A 77 mm boring bar opens a cast bore to 82.1 mm with two edges, and this part carries one of them: a TCMT 16T308 insert, 3.97 mm thick with 7 degree flanks and an M4 screw, changed in place among coolant and chips. Measured from the bar's end face, its axis and the radial plane of the insert's top, the pocket has a floor 23.8 mm from the axis, a side wall 12 mm behind the plane, a rear wall 77 mm back, and an M6 thread 53 mm back and 1 mm behind the plane. The cutting corner stands 41.05 mm from the axis and 0.6 mm ahead of the end, and must adjust by 0.5 mm outward and along the bar; each edge takes 400 / 0.041 / 2 = 4,900 N in the cut and 1,000 N of feed thrust, and 120 are needed a year.

The cut presses the insert toward the pocket's side wall, so 8 mm of steel lies under the seat and the back is ground flat to bear on that wall. H13 is milled and hardened, and the seat's walls are finished by spark erosion. They lean 7 degrees like the insert's flanks and meet at its rear corner, where feed thrust pushes it home. The M4 hole stands 0.1 mm off centre to draw the insert in.

An M4 screw in the tail bears on the rear wall and sets the length; it sees 1,000 / 8.8 = 114 N/mm². Another, 20 mm behind the head's end, lifts the edge. The 7 mm hole gives the M6 mounting screw 0.5 mm of play each way.

A 30 degree bevel on the back keeps the 16.5 mm high head about 0.4 mm inside the cut bore; a square corner would reach 42 mm from the axis and rub. Grip at full torque is still to be tested.

CAD program (build123d, mm):

```python
"""Cartridge. The insert's front edge is square to the bar, and its outer corner cuts."""

from collections import namedtuple
from math import cos, radians, sin, sqrt, tan
from build123d import *

CORE = {3: 2.5, 4: 3.3, 6: 5, 8: 6.8, 10: 8.5, 12: 10.2, 16: 14}
CUT_D = 82.6
FINISH_STOCK = 0.25  # a side, left by the boring cartridges as they lie on their floors
POCKET_FLOOR = 23.8
CART_T, CART_UNDER, CART_OVER, CART_BEVEL, CART_SLOPE = 15, 12, 6, 2.5, 30
MOUNT_Y, MOUNT_HOLE, MOUNT_CBORE, MOUNT_GRIP = -1, 7, 11, 8.5
RADIAL_D = 4
AXIAL_AT = (CART_T / 2, -2)
AXIAL_TAP = (4, 6, 8)
INSERT_IC = 9.525
INSERT_T = 3.97
INSERT_R = 0.8
INSERT_RELIEF = 7
INSERT_LEAD = 0.6
CORNER_RELIEF = 3
INSERT_THREAD = 4
INSERT_PROUD = 0.6  # the seat's walls end so far below the spare cutting edges
SCREW_PULL = 0.1


def tap(thread, depth, drilled):
    """A blind tapped hole at the current locations: the thread, and the core drill below it."""
    Cylinder(thread / 2, depth, align=TOP, mode=Mode.SUBTRACT)
    Cylinder(CORE[thread] / 2, drilled, align=TOP, mode=Mode.SUBTRACT)


TOP = (Align.CENTER, Align.CENTER, Align.MAX)
INSERT_CORNER = INSERT_R + sqrt(3) * (INSERT_IC / 2 - INSERT_R)
SLOPE = radians(CART_SLOPE)
BORING_SEAT = Plane((CUT_D / 2 - FINISH_STOCK - POCKET_FLOOR - INSERT_CORNER, 0, INSERT_LEAD - INSERT_IC / 2), x_dir=(0, 0, -1), z_dir=(0, 1, 0))
Layout = namedtuple("Layout", "tail high ramp head mount radial axial seat")
BORING = Layout(-69, 16.5, -17, (-17, 0), -53, (-5.5, -20), -69, BORING_SEAT)
MOUTH_W, MOUTH_R = 3 * INSERT_IC, 2  # ahead of its screw the insert has no walls


def cartridge_body(tail, high, ramp, head, mount, radial, axial, seat):
    """x from the pocket's floor, y from the rake face. The head stands out to carry the insert's corner."""
    brow = ramp * (1 - (high - CART_T) / tan(SLOPE) / abs(ramp))
    with BuildPart() as cartridge:
        with BuildSketch(Plane.XZ.offset(CART_UNDER)):
            Polygon((0, 0), (high, 0), (high, brow), (CART_T, ramp), (CART_T, tail), (0, tail), align=None)
        extrude(amount=CART_UNDER + CART_OVER, dir=(0, 1, 0))
        split(bisect_by=Plane((CART_T - CART_BEVEL, -CART_UNDER, 0), z_dir=(cos(SLOPE), -sin(SLOPE), 0)), keep=Keep.BOTTOM)
        with Locations((0, -INSERT_PROUD, head[0])):
            Box(high, CART_OVER + INSERT_PROUD, head[1] - head[0], align=Align.MIN, mode=Mode.SUBTRACT)
        with BuildSketch(seat):
            RegularPolygon(INSERT_IC, 3)
        extrude(amount=-INSERT_T, taper=INSERT_RELIEF, mode=Mode.SUBTRACT)
        with BuildSketch(seat.offset(CART_OVER)):
            RectangleRounded(MOUTH_W, MOUTH_W, MOUTH_R, align=(Align.MAX, Align.CENTER))
            with Locations((INSERT_IC - CORNER_RELIEF / 2, 0)):
                Circle(CORNER_RELIEF / 2)
        extrude(amount=-CART_OVER - INSERT_T, mode=Mode.SUBTRACT)
        with Locations(seat), Locations((SCREW_PULL, 0)):
            Hole(INSERT_THREAD / 2, CART_UNDER)
        with Locations(Location((CART_T, MOUNT_Y, mount), (0, 90, 0))):
            CounterBoreHole(MOUNT_HOLE / 2, MOUNT_CBORE / 2, CART_T - MOUNT_GRIP, CART_T)
        with Locations(Location((CART_T, *radial), (0, 90, 0))):
            Hole(RADIAL_D / 2, CART_T)
        with Locations(Location((*AXIAL_AT, axial), (180, 0, 0))):
            tap(*AXIAL_TAP)
    return cartridge.part


result = cartridge_body(*BORING)
```
